Distributes a robot's cables from two connectors in its steel base plate to three drive covers. IP54, 100 a year.

Datum: robot centre, plate underside; x along each arm, repeating at 120°.
- Covers' flat walls at x 50.6, from y 30 outward, each with a cable notch at y 101, 16 wide, 32 deep.
- M4 threads in the plate at (19, 117). Foam against the plate, 3 thick, squeezed to 2.
- Grommets for finished cables at y 101: wedges 28 wide at the top, tapering by 2 a side, from 2 to 35 down, 4 thick.
- A hatch closes the bottom 55 down, with M4 screws at (38, 52). It carries a circuit board 82 across, which must pass in and out.
- On the wall facing arm 2: two M12 sockets at y -31, 13 and 35 down, with 15 mm hexagons that must not turn.

Three ducts off one chamber, with openings on every side, would need a mould with several slides. At 100 a year it is sintered in PA12 instead, and painted, which seals the porous surface.

Walls are 3 thick. The three sides lie at x 50, just off the covers, and run on as ducts 38 wide to y 124, past the notches. The ducts are 38 deep; only the middle goes down to 55, for the board.

The fixing posts carry 7 mm nubs that bear on the plate, so tightening the screws sets the foam at 2. Round its 4.5 hole a nub has only 23 mm², so the screws are drawn to 0.5 N m: some 600 N, or 28 MPa. The 2 N m or more that M4 takes in steel would put over 100 MPa on the nubs and crush them, and the foam with them. Notches open toward the plate let finished cables be laid in with their grommets. An 85 hole in the floor passes the 82 board, and three posts round it are for M4 inserts. Their holes are 5.6 across, for usual M4 x 8 heat-set inserts, and leave 2.7 of wall; 5 would be 0.6 too tight. Raised rims with 15.4 hexagon pockets hold the sockets against turning.

CAD program (build123d, mm):

```python
"""Junction box. Its posts bear on the plate at z = 0, and its rim on the gasket"""

import math
from build123d import *

THIRDS = (0, 120, 240)
CLEAR = {3: 3.4, 4: 4.5, 5: 5.5, 6: 6.6, 8: 9, 10: 11, 16: 17.5}
WALL = 3
NOTCH_Y = 101
NOTCH_TAPER = 2
BOX_NOTCH = (28, 33)
FOAM_GAP = 2
INSERT_M4 = (5.6, 8)  # the hole for a heat-set insert, and the insert's length
BOX_SIDE, BOX_DEPTH, DUCT_X, DUCT_END, DUCT_DEPTH, BOX_CORNER = 50, 60, 12, 124, 38, 4
BOX_SCREW = (19, 117)
BOX_POST = 11
BOX_NUB = 7
HATCH_T = 5
HATCH_OPENING = 85
HATCH_SCREW = (38, 52)
PANEL_HOLE = 12.3
PANEL_NUT = 15
RECEPTACLE_Y = -31
RECEPTACLE_DOWN = (35, 13)
RECEPTACLE_RIM, RECEPTACLE_RIM_H, RECEPTACLE_PLAY = 18.5, 2, 0.4  # a rim round each one's hexagon keeps it from turning
LOW = (Align.CENTER, Align.CENTER, Align.MIN)
HIGH = (Align.CENTER, Align.CENTER, Align.MAX)


def polar(r, angle, centre=(0, 0)):
    return centre[0] + r * math.cos(math.radians(angle)), centre[1] + r * math.sin(math.radians(angle))


def turned(point, angle):
    return polar(math.hypot(*point), math.degrees(math.atan2(point[1], point[0])) + angle)


def on_face(z, points, down=False):
    """Places for holes that enter a level face from above, or from below."""
    return [Pos(x, y, z) * Rot(180 * down, 0, 0) for x, y in points]


def drilled(d, depth, lead=0.0):
    """A hole down from each open place, with a lead-in."""
    Cylinder(d / 2, depth, align=HIGH, mode=Mode.SUBTRACT)
    if lead:
        Cone(d / 2, d / 2 + lead, lead, align=HIGH, mode=Mode.SUBTRACT)


BOX_SCREW_SPOTS = [turned(BOX_SCREW, a) for a in THIRDS]


def notch_points(width, depth, top=0):
    """A cable way, as (y, z) under the height top."""
    half = width / 2
    return [(NOTCH_Y + half, top), (NOTCH_Y + half - NOTCH_TAPER, top - depth), (NOTCH_Y - half + NOTCH_TAPER, top - depth), (NOTCH_Y - half, top)]


DUCT_Y0 = (BOX_SIDE + DUCT_X / 2) / math.sin(math.radians(120))  # where a duct leaves the next side
HATCH_SCREW_SPOTS = [turned(HATCH_SCREW, a) for a in THIRDS]
HATCH_SEAT = HATCH_T - BOX_DEPTH
RECEPTACLES = [Rot(0, 0, THIRDS[1]) * Pos(BOX_SIDE, RECEPTACLE_Y, -down) * Rot(0, 90, 0) for down in RECEPTACLE_DOWN]


def box_outline(end, inset=0):
    """Three sides against the covers, each running on to a duct's end."""
    third = [(BOX_SIDE, end), (DUCT_X, end), (DUCT_X, DUCT_Y0)][: 3 if end > DUCT_Y0 else 2]
    with BuildSketch() as outline:
        Polygon(*[turned(p, a) for a in THIRDS for p in third], align=None)
        fillet(outline.vertices(), BOX_CORNER)
        if inset:
            offset(amount=-inset)
    return outline.sketch


with BuildPart() as box:
    for inset, mode in ((0, Mode.ADD), (WALL, Mode.SUBTRACT)):
        for end, depth in ((DUCT_END, DUCT_DEPTH), (DUCT_Y0, -HATCH_SEAT)):
            extrude(Pos(0, 0, -FOAM_GAP) * box_outline(end, inset), depth - FOAM_GAP - inset, dir=(0, 0, -1), mode=mode)
    for a in THIRDS:
        with BuildSketch(Plane(Rot(0, 0, a) * Plane.YZ.offset(BOX_SIDE).location)):
            Polygon(*notch_points(*BOX_NOTCH, -FOAM_GAP), align=None)
        extrude(amount=WALL + 1, both=True, mode=Mode.SUBTRACT)
    with Locations(*on_face(-FOAM_GAP, BOX_SCREW_SPOTS)):
        Cylinder(BOX_POST / 2, DUCT_DEPTH - FOAM_GAP, align=HIGH)
        Cylinder(BOX_NUB / 2, FOAM_GAP, align=LOW)
        Hole(CLEAR[4] / 2)
    with Locations(*on_face(HATCH_SEAT, HATCH_SCREW_SPOTS, down=True)):
        Cylinder(BOX_POST / 2, INSERT_M4[1] + WALL, align=HIGH)
        drilled(INSERT_M4[0], INSERT_M4[1] + 1)
    with Locations(*on_face(HATCH_SEAT, [(0, 0)], down=True)):
        drilled(HATCH_OPENING, WALL)
    with BuildSketch(*RECEPTACLES):
        RegularPolygon(RECEPTACLE_RIM / 2, 6, major_radius=False)
        RegularPolygon((PANEL_NUT + RECEPTACLE_PLAY) / 2, 6, major_radius=False, mode=Mode.SUBTRACT)
    extrude(amount=RECEPTACLE_RIM_H)
    with Locations(*RECEPTACLES):
        drilled(PANEL_HOLE, WALL)

result = box.part
```
